- Locks one corner of a junction box lid by a 90-degree clockwise turn, shows its state, and stays in the lid when open. Four a box: 2,000,000 a year.
- Datum: lid top on the turning axis, z up, x toward the box's corner. Angles run anticlockwise from x, seen from above, and the piece is drawn open.
- Lid: recess 12.9 mm across, narrowing to 11.4 at its floor, z = -1; the bore below is 9 mm across at that floor, 8.7 at z = -4 and 8.4 at z = -17.4; two slits for lugs, on the y axis, radius 5.5, 46 degrees wide. Two sprung barbs on the x axis reach in to radius 3.4 between z = -17.4 and -16.4, each with a notch. Marks start 7.9 mm from the axis, at 225 degrees for open and 135 for locked.
- Base: two notches, on the y axis, 50 degrees wide, lead under shoulders of 4.3 mm inner radius. Their ramps fall 3.1 mm in 47 degrees to lands at z = -27. Pocket radius is 5.6.
- A wall screw's head may reach z = -36.4.
- Driver: 1.0 x 5.5 mm flat blade, up to 1 N m. Steady pull: 38 N.
- Outdoors, -25 to +60 C.

The screwdriver's 1 N m sets the material. The barbs need a neck, 6.4 mm across, and the core leaves it a 1.2 mm wall. Shear there is 1,000 x 3.2 / 140 = 23 MPa, which PA6-GF30 carries and PP doesn't. It is injection moulded, with split jaws round neck and lugs and a core from the tip that keeps the walls even.

The 8 mm shank ends at z = -35, 1.4 mm clear of the screw head. Two lugs of 5.3 mm radius reach 1 mm under the shoulders. Their feet are pointed to find the notches, and a bevel at the ramp's slope starts the pull. A collar on the recess floor takes the reaction.

The shank's full radius stands 0.6 mm behind the barbs, so the piece can't fall out. Four nibs on the neck, 90 degrees apart, click into the barbs' notches at both ends of the turn. The slot is 6.2 x 1.4 mm, and a raised pointer at its end shows the state.

The part in CadQuery (millimetres):

```python
"""Fastener."""

import math

import cadquery as cq

CORNER_R = 7.3
LEDGE, SEAM, BORDER = 31.7, 0.9, 42  # the base's shoulder, the gap above it, the lid's flat top
LID_Z = LEDGE + SEAM
LID_H = BORDER - LID_Z
FINGER_L = 8
BARB = 0.6
BARB_LAND = 1
BARB_LEAD = 1.3
HEAD_D, HEAD_H, CROWN_D = 13.5, 1.1, 6.6
BRIM_GAP, BRIM_T = 0.15, 0.4  # the brim clears the lid and is thick enough to fill
SLOT_L, SLOT_W, SLOT_DEPTH = 6.2, 1.4, 3.6  # for an ISO 2380 blade of 1.0 x 5.5 at 1 N m, depth
POINTER_W, POINTER_TIP, POINTER_H, POINTER_ANGLE = 2.2, 6.3, 1.3, 225
COLLAR_D, COLLAR_FOOT_D, COLLAR_H = 12.5, 11, 1  # it bears on the lid
FLARE_D, FLARE_H = 8.6, 3  # the shank's wall round the slot
SHANK_D, SHANK_L, TIP_CHAMFER, CORE_D, CORE_DEPTH = 8, 35, 0.5, 4.6, 31.5
LUG_R, LUG_ARC, LUG_POINT, BEVEL_ARC = 5.3, 40, 1.2, 10  # a pointed foot, and a bevel at the ramp's slope
NIB = 2
NIB_R = 0.4
NIB_AT = 2.55
PLAY = 0.2  # a side
BARB_R = SHANK_D / 2 - BARB
LAND_Z, LEAD_IN, RAMP_FROM, LAND_FROM = 15, 3.4, 20, 72  # angles from the notch
RISE = LEAD_IN / (LAND_FROM - RAMP_FROM)  # mm a degree


def fan(*steps):
    """A block that winds clockwise from +y round a fastener's axis, through steps of (angle, bottom, top)."""
    sections = []
    for angle, bottom, top in steps:
        x, y = math.sin(math.radians(angle)), math.cos(math.radians(angle))
        inner, outer = CORE_D / 2, CORE_D / 2 + CORNER_R
        corners = [(inner, bottom), (outer, bottom), (outer, top), (inner, top)]
        sections.append(cq.Wire.makePolygon([cq.Vector(d * x, d * y, z) for d, z in corners], close=True))
    return cq.Workplane(obj=cq.Solid.makeLoft(sections, True))


r, neck_r, half = SHANK_D / 2, BARB_R - PLAY, LUG_ARC / 2
neck_foot = -LID_H - FINGER_L - PLAY
neck_top = neck_foot + BARB_LAND + 2 * PLAY
foot, land = -SHANK_L, LAND_Z - BORDER
arrow = cq.Plane.XY(origin=(0, 0, POINTER_H)).rotated((0, 0, POINTER_ANGLE))

lug = fan(
    (-half, foot + LUG_POINT, land),
    (0, foot, land),
    (half - BEVEL_ARC, foot + LUG_POINT / 2, land),
    (half, foot + LUG_POINT, land - RISE * BEVEL_ARC),
).intersect(cq.Workplane("XY").circle(LUG_R).extrude(-SHANK_L))

# Head, collar, flared shank and neck
fastener = (
    cq.Workplane("XZ")
    .polyline([
        (0, foot), (r - TIP_CHAMFER, foot), (r, foot + 1.5 * TIP_CHAMFER),
        (r, neck_foot), (neck_r, neck_foot), (neck_r, neck_top), (r, neck_top + BARB_LEAD),
        (r, -COLLAR_H - FLARE_H), (FLARE_D / 2, -COLLAR_H), (COLLAR_FOOT_D / 2, -COLLAR_H), (COLLAR_D / 2, BRIM_GAP),
        (HEAD_D / 2, BRIM_GAP), (HEAD_D / 2, BRIM_GAP + BRIM_T), (CROWN_D / 2, HEAD_H), (0, HEAD_H),
    ])
    .close()
    .revolve(360, (0, 0, 0), (0, 1, 0))
)
nib = (
    cq.Workplane("XY", origin=(NIB_AT, 0, neck_foot))
    .transformed(rotate=(0, 0, 45))
    .rect(NIB, NIB)
    .extrude(neck_top + BARB_LEAD - neck_foot)
    .edges("|Z")
    .fillet(NIB_R)
)
for angle in (0, 90, 180, 270):
    fastener = fastener.union(nib.rotate((0, 0, 0), (0, 0, 1), angle))
for angle in (0, 180):
    fastener = fastener.union(lug.rotate((0, 0, 0), (0, 0, 1), angle))
fastener = fastener.cut(
    cq.Workplane("XY", origin=(0, 0, foot)).circle(CORE_D / 2).extrude(CORE_DEPTH, taper=1)
)

# The slot is the shaft of an arrow, whose point is raised
pointer = (
    cq.Workplane(arrow)
    .polyline([(SLOT_L / 2 - PLAY, -POINTER_W / 2), (POINTER_TIP, 0), (SLOT_L / 2 - PLAY, POINTER_W / 2)])
    .close()
    .extrude(BRIM_GAP + BRIM_T - POINTER_H)
)
slot = cq.Workplane(arrow).rect(SLOT_L, SLOT_W).extrude(-SLOT_DEPTH, taper=1)

result = fastener.union(pointer).cut(slot)
```
